Where pellets enter a small extruder they must stay hard, so this part holds and cools the barrel there. Datum: the barrel's axis and the part's underside.

- Carrier below: M5 screws from beneath, on 66 mm across x 52 fore and aft.
- Barrel: 32 mm diameter, with a 5 mm key at the front; its flange rests at height 46. Its inlet, 20 wide, faces back from height 2 to 34.
- Four M5 clamping screws pass through on a 41 mm square, with their heads beneath. They pull the screw drive and its thrust housing onto the barrel's flange; the housing stands 0.2 mm clear of this part and roofs the chute.
- Hopper: on the back, 38 mm out, with M5 screws at −7 and +11 mm, height 8. Its chute, 28 x 22 mm, slopes at 50°.
- Water fittings M8x1: back, 30 mm either side, height 24.
- Earth screw M4: back, 30 mm right, height 38.
- Heat: about 100 W; water 0.5 l/min at 3 bar.
- Melt pressure presses the flange down with 2,500 N, on top of the clamping screws' pull.
- Room: 100 mm square.
- 12 a year.

Cooling decides the material: 6061 carries heat well, and a milled block can hold barrel, chute and water in one piece. It is 76 mm square and 46 high.

The water runs in a U round the barrel, through three drilled 7 mm ways: two from the back and one across the front. A screw plug closes the cross way's mouth. Straight drilling needs no cast core or brazed pipe. At half a litre a minute, 100 W warm the water by about 3 K. The ways lie 30 mm from the axis, which leaves 3.2 mm of metal to the clamping screws' holes and 4.5 mm to the outside, or 3.9 mm at the drills' points.

The chute's floor starts at the lower edge of the barrel's inlet, so pellets slide straight in. It leaves through the back and partly through the top.

A keyway at the front turns the inlet to the chute. The flange's 2,500 N give only about 4 MPa on the top face. The clamping screws add far more: at 5 kN each, the face carries about 35 MPa in all, still well below the yield of 6061-T6, some 270 MPa.

The model, in build123d:

```python
"""Feed block. Cooled by water, which keeps the pellets hard and takes the screw drive's heat. Its underside lies at z = 24, and its back looks toward +y."""

from build123d import *

RIGHT, BACK, UP = Vector(1, 0, 0), Vector(0, 1, 0), Vector(0, 0, 1)
DOWN = -UP
SIDES = (-1, 1)
CUT = Mode.SUBTRACT
PITCH = {3: 0.5, 4: 0.7, 5: 0.8, 6: 1, 8: 1.25, 10: 1.5, 12: 1.75, 20: 2.5}
FINE_PITCH = {8: 1, 12: 1, 14: 1, 20: 1.5, 30: 2}
TAP_DRILL = {3: 2.5, 4: 3.3, 5: 4.2, 6: 5, 8: 6.8, 10: 8.5, 12: 10.2, 20: 17.5}
CLEAR = {3: 3.4, 4: 4.5, 5: 5.5, 6: 6.6, 8: 9, 10: 11, 12: 14, 16: 17.5, 20: 22}
LEAD_IN = 0.5
CRADLE_W = 76
CRADLE_ZS = (-30, 24)
CRADLE_SCREWS = (66, 52)
FEED_H = 46
TIE_SCREWS = 41
BARREL_D = 32
BARREL_KEY = (5, 25, 52)
WATER_WAY, WATER_Z, WATER_THREAD, WATER_THREAD_L = 30, 48, 8, 8  # a U of drilled ways round the feed throat
KEYSEAT = 3
CHUTE = (28, 22)
CHUTE_R = 5.5
CHUTE_Z = 26
CHUTE_ANGLE = 50
CHUTE_L = 114
CHAMBER_SCREWS = [(-7, 32), (11, 32)]
FEED_TOP = CRADLE_ZS[1] + FEED_H
WATER_WAY_L = CRADLE_W / 2 + WATER_WAY + 2
HEAD_EARTH = (30, 62)


def facing(point, way):
    """The place at a point whose z axis looks that way."""
    return Plane(origin=point, z_dir=way).location


def row(pitch, count):
    return [(k - (count - 1) / 2) * pitch for k in range(count)]


def corners(a, b):
    return [(u, v) for u in row(a, 2) for v in row(b, 2)]


def on_z(points, z):
    return [(x, y, z) for x, y in points]


def on_y(points, y):
    return [(x, y, z) for x, z in points]


def block(x0, x1, y0, y1, z0, z1, mode=Mode.ADD):
    with Locations(((x0 + x1) / 2, (y0 + y1) / 2, (z0 + z1) / 2)):
        Box(abs(x1 - x0), abs(y1 - y0), abs(z1 - z0), mode=mode)


def slab(w, d, z0, z1, mode=Mode.ADD):
    block(-w / 2, w / 2, -d / 2, d / 2, z0, z1, mode)


def holes(points, way, d, depth):
    """Holes whose mouths lie at the points and look that way."""
    with Locations(*[facing(p, way) for p in points]):
        Cylinder(d / 2, depth, align=(Align.CENTER, Align.CENTER, Align.MAX), mode=CUT)


def tapped(points, way, m, depth):
    """Blind threads, drilled three pitches deeper."""
    holes(points, way, m, depth)
    holes(points, way, TAP_DRILL[m], depth + 3 * PITCH[m])


def seat(point, way, d, depth):
    """A bored seat with its lead-in."""
    holes([point], way, d, depth)
    with Locations(facing(point, way)):
        Cone(d / 2, d / 2 + LEAD_IN, LEAD_IN, align=(Align.CENTER, Align.CENTER, Align.MAX), mode=CUT)


def keyway(r, w, z0, z1, angle=0):
    """The groove in a bore for a DIN 6885 key of width w."""
    with BuildSketch(Plane.XY.rotated((0, 0, angle)).offset(z0)) as section:
        Rectangle(keyway_reach(r, w), w, align=(Align.MIN, Align.CENTER))
    extrude(section.sketch, z1 - z0, mode=CUT)


def keyway_reach(r, w):
    return r - KEYSEAT + w + 0.3


WATER_PORTS, WATER_PLUG = [(s * WATER_WAY, CRADLE_W / 2, WATER_Z) for s in SIDES], (CRADLE_W / 2, -WATER_WAY, WATER_Z)


def chute_section():
    """The foot of the sloping pellet way, whose floor starts at the barrel's inlet."""
    with BuildSketch(Pos(0, BARREL_D / 2, CHUTE_Z) * Rot(CHUTE_ANGLE - 90, 0, 0), mode=Mode.PRIVATE) as section:
        RectangleRounded(*CHUTE, CHUTE_R, align=(Align.CENTER, Align.MAX))
    return section.sketch


core = WATER_THREAD - FINE_PITCH[WATER_THREAD]
with BuildPart() as part:
    slab(CRADLE_W, CRADLE_W, CRADLE_ZS[1], FEED_TOP)
    fillet(part.edges().filter_by(Axis.Z), 1.5)
    seat((0, 0, FEED_TOP), UP, BARREL_D, FEED_H)
    keyway(BARREL_D / 2, BARREL_KEY[0], CRADLE_ZS[1], FEED_TOP, -90)
    holes(on_z(corners(TIE_SCREWS, TIE_SCREWS), FEED_TOP), UP, CLEAR[5], FEED_H)
    tapped(on_z(corners(*CRADLE_SCREWS), CRADLE_ZS[1]), DOWN, 5, 12)
    extrude(chute_section(), CHUTE_L, mode=CUT)
    tapped(on_y(CHAMBER_SCREWS, CRADLE_W / 2), BACK, 5, 8)
    for mouths, way in ((WATER_PORTS, BACK), ([WATER_PLUG], RIGHT)):
        holes(mouths, way, core, WATER_WAY_L)
        with Locations(*[facing(Vector(mouth) - way * WATER_WAY_L, -way) for mouth in mouths]):
            Cone(core / 2, 0, 0.3 * core, align=(Align.CENTER, Align.CENTER, Align.MIN), mode=CUT)  # the drill's point
        holes(mouths, way, WATER_THREAD, WATER_THREAD_L)
    tapped(on_y([HEAD_EARTH], CRADLE_W / 2), BACK, 4, 9)

result = part.part
```
